A 5 litre detergent can, 110 mm wide and 124 mm from front to back, stands loose on a steel shelf inside a cleaning robot and must not wander when the machine brakes or bumps, which pushes it with up to 100 N. Measured from the can's centre, tank walls already hold it 61 mm to the right and 68 mm behind, while the left is open and the wall in front is 97 mm away; the shelf is flat as far as 64 mm to the left, and a hose bush begins 68 mm in front. The cleaner takes the can out to the left by hand, detergent gets spilt here, and 1,500 machines are built a year.

Two sides leave the can room to wander, so one angle closes both. It is a 2 mm strip of S235 with one bend, welded to the shelf and powder coated with it against spilt detergent. Its inner faces stand 2 mm from the can. Outside, it reaches 59 mm to the left, still on the flat of the shelf, and 66 mm to the front, 2 mm short of the hose bush.

The height is a compromise with the hand that lifts the can. At 25 mm the can needs only a short lift to clear it, and it is still caught well above its foot. If the whole 100 N came on the upper edge of the shorter leg, 100 mm long, the foot of that leg would see 100 × 25 / (100 × 2² / 6) = 38 MPa.

The part in build123d (millimetres):

```python
"""Can fence, drawn in its place in the machine.

x: to the left from the machine's middle, y: rearward from the bumper's face, z: up from the floor. The can's centre lies at CAN_AT[:2], the shelf's top at SHELF_Z.
"""

import math
from build123d import *

ADD = Mode.ADD
X, Y, Z = Vector(1, 0, 0), Vector(0, 1, 0), Vector(0, 0, 1)
SHELF_Z = 523
FRESH_Y = (205, 545)
CAN_NOOK, CAN, CAN_AT = (105, 385), (110, 124, 380), (166, 482)


def figure(outline, grow=0.0, kind=Kind.ARC):
    """A sketch through the corners (u, v) or (u, v, radius), grown all round."""
    turn = sum(a[0] * b[1] - b[0] * a[1] for a, b in zip(outline, [*outline[1:], outline[0]]))
    with BuildSketch() as sketch:
        Polygon(*[p[:2] for p in outline[:: 1 if turn > 0 else -1]], align=None)
        for u, v, radius in (p for p in outline if len(p) > 2 and p[2] > 0):
            fillet(sketch.vertices().sort_by_distance((u, v, 0))[0], radius)
        if grow:
            offset(amount=grow, kind=kind)
    return sketch.sketch


def prism(axis, outline, start, end, mode=ADD, grow=0.0, taper=0.0):
    """Extrudes an outline or a sketch along an axis. Its corners are (y, z) for "x", (x, z) for "y", (x, y) for "z"."""
    plane = {"x": Plane.YZ.offset(start), "y": Plane.XZ.offset(-start), "z": Plane.XY.offset(start)}[axis]
    sketch = figure(outline, grow) if isinstance(outline, list) else outline
    way = {"x": X, "y": Y, "z": Z}[axis] * math.copysign(1, end - start)
    return extrude(plane * sketch, abs(end - start), dir=way, taper=taper, mode=mode)


def bent(axis, line, start, end, t, radius=None, mode=ADD):
    """A length of bent sheet. The line runs along one face; the metal lies on its left."""
    radius, near, far = radius or t, [], []
    ways = [(Vector(b) - Vector(a)).normalized() for a, b in zip(line, line[1:])]
    for point, before, after in zip(line, [ways[0], *ways], [*ways, ways[-1]]):
        turn = before.cross(after).Z
        across = Z.cross(before + after) * (t / (1 + before.dot(after)))
        inner, outer = (radius, radius + t) if abs(turn) > 1e-6 else (0, 0)
        near.append((*point, outer if turn > 0 else inner))
        far.append((point[0] + across.X, point[1] + across.Y, inner if turn > 0 else outer))
    return prism(axis, near + far[::-1], start, end, mode)


x, y = CAN_AT[0] + CAN[0] / 2 + 4, CAN_AT[1] - CAN[1] / 2 - 4
with BuildPart() as fence:
    bent("z", [(CAN_NOOK[0] + 20, y), (x, y), (x, FRESH_Y[1] - 10)], SHELF_Z, SHELF_Z + 25, 2)

result = fence.part
```
